- First half of a drone's detachable right outer wing. Datum: x forward, y outboard from the centre line, z up (mm).
- Inner face y 280, against the inner wing: leading edge x 4, trailing edge x -257. Outer face y 560, glued to the next length: x -18 and -244.5. Section 12 % thick.
- A 13.9 carbon spar runs right through at x -80, z 89, and on to the tip. It carries the bending, and slides in the inner wing's spar and in the next length.
- An 8 mm tube, ground to 7.9, at x -175, z 86.2 enters 25 deep and stops twist.
- A 16 x 4 lock tab enters at x -103, z 87, to y 297, with a 3 mm cross pin at x -106, y 288.
- A plywood rib, 6 thick, sits half in the outer end.
- The aileron starts at y 460, on a 3 mm hinge rod at x -187.
- A servo lead passes through; its 10 x 5 plug meets the inner wing's socket at x -140, z 88.
- Lift 27 N here at 3 g; -5 to 45 °C.

Plastic grows more than carbon. Over 560 mm of outer wing and 25 K the difference is about 1.2 mm, so the spar may be bonded at one place only. I put that place here, at the root: a socket 27 mm long, bored 0.25 mm over the tube to leave room for glue. Beyond it the spar runs free.

The shell is ASA with a 0.9 mm skin, printed upright on its inner end rib without supports. One pierced web at x -62 ties the skins together. A solid one at x -179.7 closes the hollow ahead of the aileron, and the cove behind its lips is solid as well.

The hinge's bearing grows out of that rear web on a 45° slope, so it prints in the air, and it grips the rod over 11.4 mm. The 8 mm tube and the lock tab have close glued sockets in the root. A 16 mm hole in the end rib lets the plug be joined by hand. The outer rim is 1.4 mm thick where the rib is glued.

The part in build123d (millimetres):

```python
"""Right mid wing. It is built as the left one and mirrored: y runs to the left here, so the result stands at negative y."""

import math
from functools import cache
from build123d import *

GLUE = 0.15
ADD = Mode.ADD
CUT = Mode.SUBTRACT
PLY = 6
ROOT_Y, CRANK_Y, CAP_Y = 88, 280, 840
SPLIT_Y = 560  # the outer wing is printed in two lengths
WING_ROWS = [(ROOT_Y, 27, -311, 84), (CRANK_Y, 4, -257, 84), (CAP_Y, -40, -232, 85.5)]  # y, leading edge, trailing edge, chord line
WING_FOIL = ((0.212, 0.255, 0.112, 0.136), (0.124, 0.081, 0.103, 0.047))  # shape weights above and below: 12 % thick, cambered
TRAILING_EDGE = 1.2  # two beads
SKIN, RIM, END_RIB = 0.9, 1.4, 1.5
OUTER_WEBS = (-62, -179.7)
WEB_HOLE_PITCH = 36
MAIN_SPAR, REAR_SPAR = (-80, 89, 16), (-175, 86.2, 10)  # x, z, diameter of the inner wing's tubes, with a wall of 1; this wing's tubes are 2 smaller and slide in them
PEG_DEPTH = 25
LOCK_PIN_AT = (-106, 288)
TAB_X = (-111, -95)
TAB_Y = (243, 297)
TAB_Z = (85, 89)
SERVO_PLUG = (-140, 88)
SERVO_PLUG_ROOM = 16
AILERON_Y = (460, 800)
AILERON_X = -187
END_GAP, COVE_GAP, COVE_LIP, HINGE_ROD, HINGE_GRIP = 0.6, 0.8, 4, 3, 12
AILERON_INSET = 0.4


def block(x, y, z, mode=ADD, at=Location()):
    """A box between two values on each axis."""
    with Locations(at * Pos(min(x), min(y), min(z))):
        Box(abs(x[1] - x[0]), abs(y[1] - y[0]), abs(z[1] - z[0]), align=Align.MIN, mode=mode)


def barrel(d, start, end, mode=ADD, at=Location()):
    """A cylinder between two points."""
    way = Vector(end) - Vector(start)
    with Locations(at * Plane(start, z_dir=way).location):
        Cylinder(d / 2, way.length, align=(Align.CENTER, Align.CENTER, Align.MIN), mode=mode)


def post(d, z0, z1, mode=ADD, xy=(0, 0), at=Location()):
    barrel(d, (*xy, z0), (*xy, z1), mode, at)


def spanwise(d, xz, y0, y1, mode=ADD, at=Location()):
    barrel(d, (xz[0], y0, xz[1]), (xz[0], y1, xz[1]), mode, at)


def about(middle, size):
    return (middle - size / 2, middle + size / 2)


def steps(start, end, count):
    return [start + (end - start) * k / count for k in range(count + 1)]


def ordinate(foil, side, t, chord, thick=1):
    """Height of the upper (1) or lower (-1) face over the chord line, t of the chord from the nose."""
    a, b, c, d = foil[side < 0]
    shape = a * (1 - t) ** 3 + 3 * b * t * (1 - t) ** 2 + 3 * c * t * t * (1 - t) + d * t**3
    return side * (thick * chord * math.sqrt(t) * (1 - t) * shape + t * TRAILING_EDGE / 2)


def foil_points(foil, lead, trail, z, thick=1, wall=0):
    """Points (x, z) from the trailing edge over the nose and back, a wall inside the skin."""
    chord, end, points = lead - trail, 1, []
    height = lambda side, t: ordinate(foil, side, t, chord, thick)
    while wall and height(1, end) - height(-1, end) < 2 * wall + 1:
        end -= 0.002
    skip = 0.7 if wall else 0  # the hollow's nose is blunter than the skin's
    for k in range(-12, 13):
        side, t = (1 if k < 0 else -1), end * ((abs(k) + skip) / (12 + skip)) ** 2
        slope = (height(side, t + 1e-6) - height(side, t)) / (1e-6 * chord)
        skin = wall and wall + 0.4 * (1 - 2 * t) ** 10  # a little thicker at nose and tail
        inward = skin * side / math.hypot(1, slope)
        points.append((lead - t * chord - inward * slope, z + height(side, t) - inward) if k else (lead - 1.1 * skin, z + (height(1, 2 * t) + height(-1, 2 * t)) / 2))
    return points


def foil_section(foil, y, *sizes, wall=0):
    points = [Vector(x, y, z) for x, z in foil_points(foil, *sizes, wall=wall)]
    return Wire([Edge.make_spline(points, parameters=list(range(len(points)))), Edge.make_line(points[-1], points[0])])


def wing_row(y, inner=None):
    a, b = WING_ROWS[:2] if (y < CRANK_Y if inner is None else inner) else WING_ROWS[1:]
    return [p + (q - p) * (y - a[0]) / (b[0] - a[0]) for p, q in zip(a[1:], b[1:])]


def wing_face(side, x, y):
    lead, trail, z = wing_row(y)
    return z + ordinate(WING_FOIL, side, (lead - x) / (lead - trail), lead - trail)


def wing_middle(x, y):
    return (wing_face(1, x, y) + wing_face(-1, x, y)) / 2


def wing_body(*stations):
    """A length of wing through stations of y and wall."""
    return Solid.make_loft([foil_section(WING_FOIL, y, *wing_row(y), wall=wall) for y, wall in stations], ruled=True)


def wing_skin(y0, y1):
    return Solid.make_loft([foil_section(WING_FOIL, y, *wing_row(y)) for y in steps(y0, y1, 8)])


def wing_room(closed, mouth, rib):
    """The hollow of a length of wing, from its end rib to the thickened rim of its mouth, which takes so much of a plywood rib."""
    way = math.copysign(1, mouth - closed)
    return wing_body(*[(y, SKIN) for y in steps(closed + way * END_RIB, mouth - way * (rib + 6), 8)], (mouth - way * (rib + 1), RIM), (mouth + way, RIM))


def aileron_axis(y):
    """The hinge line's point at y, and the radius of the aileron's nose there."""
    ends = [((wing_face(1, AILERON_X, e) + wing_face(-1, AILERON_X, e)) / 2, (wing_face(1, AILERON_X, e) - wing_face(-1, AILERON_X, e)) / 2 - AILERON_INSET) for e in AILERON_Y]
    z, radius = (p + (q - p) * (y - AILERON_Y[0]) / (AILERON_Y[1] - AILERON_Y[0]) for p, q in zip(*ends))
    return Vector(AILERON_X, y, z), radius


UP = (0, 0, 1)
FORE = (1, 0, 0)
OUT = (0, 1, 0)


def webs(places, y0, y1, pierced=1):
    """The first ones have pointed holes, which print without support."""
    for k, x in enumerate(places):
        with BuildSketch(Plane.YZ.offset(x - SKIN / 2)) as web:
            with Locations(((y0 + y1) / 2, 90)):
                Rectangle(y1 - y0, 60)
            for y in range(round(y0) + WEB_HOLE_PITCH, round(y1) - WEB_HOLE_PITCH // 2, WEB_HOLE_PITCH) if k < pierced else ():
                low, high, half = wing_face(-1, x, y), wing_face(1, x, y), WEB_HOLE_PITCH / 2 - 4
                z, point = (low + high) / 2, min((high - low) / 2 - 4, half - 2)
                Polygon((y - half, z), (y - half + point, z - point), (y + half - point, z - point), (y + half, z), (y + half - point, z + point), (y - half + point, z + point), align=None, mode=CUT)
        extrude(web.sketch, SKIN, FORE, mode=CUT)


def vents(y, holes):
    """Through the end rib at y: x and diameter."""
    for x, d in holes:
        spanwise(d, (x, wing_middle(x, y)), y - END_RIB - 0.5, y + END_RIB + 0.5, CUT)


def tab_room(y0, y1, grow):
    block((TAB_X[0] - grow, TAB_X[1] + grow), (y0, y1), (TAB_Z[0] - grow, TAB_Z[1] + grow), CUT)


def aileron_cut_out():
    y0, y1 = AILERON_Y[0] - END_GAP, AILERON_Y[1] + END_GAP
    block((-300, AILERON_X + COVE_LIP), (y0, y1), (60, 120), CUT)
    (a, r0), (b, r1) = aileron_axis(y0), aileron_axis(y1)
    add(Solid.make_cone(r0 + COVE_GAP, r1 + COVE_GAP, (b - a).length, Plane(a, z_dir=b - a)), mode=CUT)
    barrel(HINGE_ROD + GLUE, aileron_axis(AILERON_Y[0] - HINGE_GRIP - 1.2)[0], aileron_axis(CAP_Y + 1)[0], CUT)


@cache
def make_left_mid_wing():
    spar, peg = (*MAIN_SPAR[:2], MAIN_SPAR[2] - 2), (*REAR_SPAR[:2], REAR_SPAR[2] - 2)
    with BuildPart() as room:
        add(wing_room(CRANK_Y, SPLIT_Y, PLY / 2))
        webs(OUTER_WEBS[:1], CRANK_Y, SPLIT_Y - PLY / 2 - 0.3)
        webs(OUTER_WEBS[1:], CRANK_Y, SPLIT_Y + 2, 0)
        for x, z, d in (spar, peg):
            spanwise(d + 3.2, (x, z), CRANK_Y, CRANK_Y + PEG_DEPTH + 2, CUT)
        block(about(spar[0], 2), (CRANK_Y, CRANK_Y + PEG_DEPTH + 2), (60, 120), CUT)
        tab_room(CRANK_Y, TAB_Y[1] + 2, 1.5)
        block(about(LOCK_PIN_AT[0], 6), (CRANK_Y, LOCK_PIN_AT[1] + 3), (TAB_Z[0] - 5, 120), CUT)
        block((-300, OUTER_WEBS[1]), (AILERON_Y[0] - 3, SPLIT_Y + 2), (60, 120), CUT)  # the cove is solid behind its lips
        aft, web, start = AILERON_X - 4, OUTER_WEBS[1], AILERON_Y[0] - HINGE_GRIP
        with BuildSketch(Plane.XY.offset(60)):  # the hinge's bearing grows out of the web
            Polygon((aft, AILERON_Y[0]), (aft, start), (web, start - (web - aft)), (web, AILERON_Y[0]), align=None)
        extrude(amount=60, dir=UP, mode=CUT)
    with BuildPart() as wing:
        add(wing_skin(CRANK_Y, SPLIT_Y))
        add(room.part, mode=CUT)
        aileron_cut_out()
        spanwise(spar[2] + GLUE, spar[:2], CRANK_Y, CRANK_Y + PEG_DEPTH + 3, CUT)
        spanwise(peg[2] + GLUE, peg[:2], CRANK_Y, CRANK_Y + PEG_DEPTH, CUT)
        add(Solid.make_cone((peg[2] + GLUE) / 2, (peg[2] + GLUE) / 2 - 1, 2.5, Plane((peg[0], CRANK_Y + PEG_DEPTH, peg[1]), z_dir=OUT)), mode=CUT)
        tab_room(CRANK_Y, TAB_Y[1] + 0.5, GLUE)
        spanwise(SERVO_PLUG_ROOM, SERVO_PLUG, CRANK_Y, CRANK_Y + 3, CUT)
        post(3 + GLUE, TAB_Z[0] - 3.5, 120, CUT, LOCK_PIN_AT)
        vents(CRANK_Y, ((-22, 18), (-47, 20), (-122, 14), (-159, 14), (-198, 8), (-220, 5)))
    return wing.part


shape = make_left_mid_wing()

with BuildPart() as other:
    add(shape)
    mirror(about=Plane.XZ, mode=Mode.REPLACE)

result = other.part
```
